Hold a small camera upright behind the front recess of a robot, looking forward, with its lens axis 70 mm above the chassis plate. The camera body is 40 mm square and 32 mm deep, weighs 130 g and has four M3 threads on a 32 mm square in its front face. Its lens barrel is 26 mm across and points forward from that face. A plastic hood goes in front and shares the camera's screws. The chassis plate has two M5 threads, 36 mm apart, 23 mm behind the camera's front face, and ends at a window 46 mm behind that face. The cover's position varies by a millimetre or two, so the camera's depth must be adjustable. 100 a year are needed.

The load is tiny, so the bracket only has to be stiff and cheap: one 3 mm 5052 sheet, laser-cut and bent once, painted black because it sits behind an opening.

The upright is 60 mm wide and 100 mm high. The camera bolts against its rear face and the lens passes through a 28 mm hole, 1 mm clear all round. Four 3.4 mm holes let the same M3 screws clamp hood, sheet and camera.

The foot runs back under the camera and is 42 mm deep from the front face. It ends 7 mm short of the chassis window, so it rests fully on the plate.

Two slots, 5.5 mm wide and 9.5 mm long, take the M5 screws. They let the bracket move 2 mm forward or back to set the lens to the cover. The inner bend radius is 4 mm.

CAD program (CadQuery, mm):

```python
"""Camera bracket."""

import cadquery as cq


def mirrored(points):
    """The points and their images across the robot's centre line."""
    return [(s * x, y) for x, y in points for s in ((1, -1) if x else (1,))]


def grid(dx, dy, x=0, y=0):
    """The corners of a rectangle about (x, y); two points if one side is 0."""
    return sorted({(x + i * dx / 2, y + j * dy / 2) for i in (-1, 1) for j in (-1, 1)})


CLEAR = {3: 3.4, 4: 4.5, 5: 5.5, 6: 6.6}
RECESS_Z = 202
CAMERA_Y = -290  # the camera's front face
CAMERA_SCREWS, LENS_HOLE = grid(32, 32), 28
SHEET_T, BEND_R = 3, 4
CHASSIS_Z, CHASSIS_T = 124, 8
CHASSIS_TOP = CHASSIS_Z + CHASSIS_T
CAMERA_BRACKET = (60, 100, 42)  # width, height, foot
CAMERA_FOOT_SCREWS = mirrored([(18, -267)])


def standing_bracket(width, height, foot):
    """An angle of sheet: its upright's outer face is y = 0, and its foot reaches toward +y."""
    return (
        cq.Workplane("YZ")
        .polyline([(0, 0), (foot, 0), (foot, SHEET_T), (SHEET_T, SHEET_T), (SHEET_T, height), (0, height)])
        .close()
        .extrude(width / 2, both=True)
        .edges(cq.selectors.NearestToPointSelector((0, SHEET_T, SHEET_T)))
        .fillet(BEND_R)
        .edges(cq.selectors.NearestToPointSelector((0, 0, 0)))
        .fillet(BEND_R + SHEET_T)
    )


lens_z = RECESS_Z - CHASSIS_TOP
bracket = (
    standing_bracket(*CAMERA_BRACKET)
    .copyWorkplane(cq.Workplane("XZ", origin=(0, 0, lens_z)))
    .circle(LENS_HOLE / 2)
    .cutBlind(-SHEET_T)
    .copyWorkplane(cq.Workplane("XZ", origin=(0, 0, lens_z)))
    .pushPoints(CAMERA_SCREWS)
    .circle(CLEAR[3] / 2)
    .cutBlind(-SHEET_T)
    .copyWorkplane(cq.Workplane("XY"))
    .pushPoints([(x, y + SHEET_T - CAMERA_Y) for x, y in CAMERA_FOOT_SCREWS])
    .slot2D(CLEAR[5] + 4, CLEAR[5], 90)
    .cutBlind(SHEET_T)
)

result = bracket
```
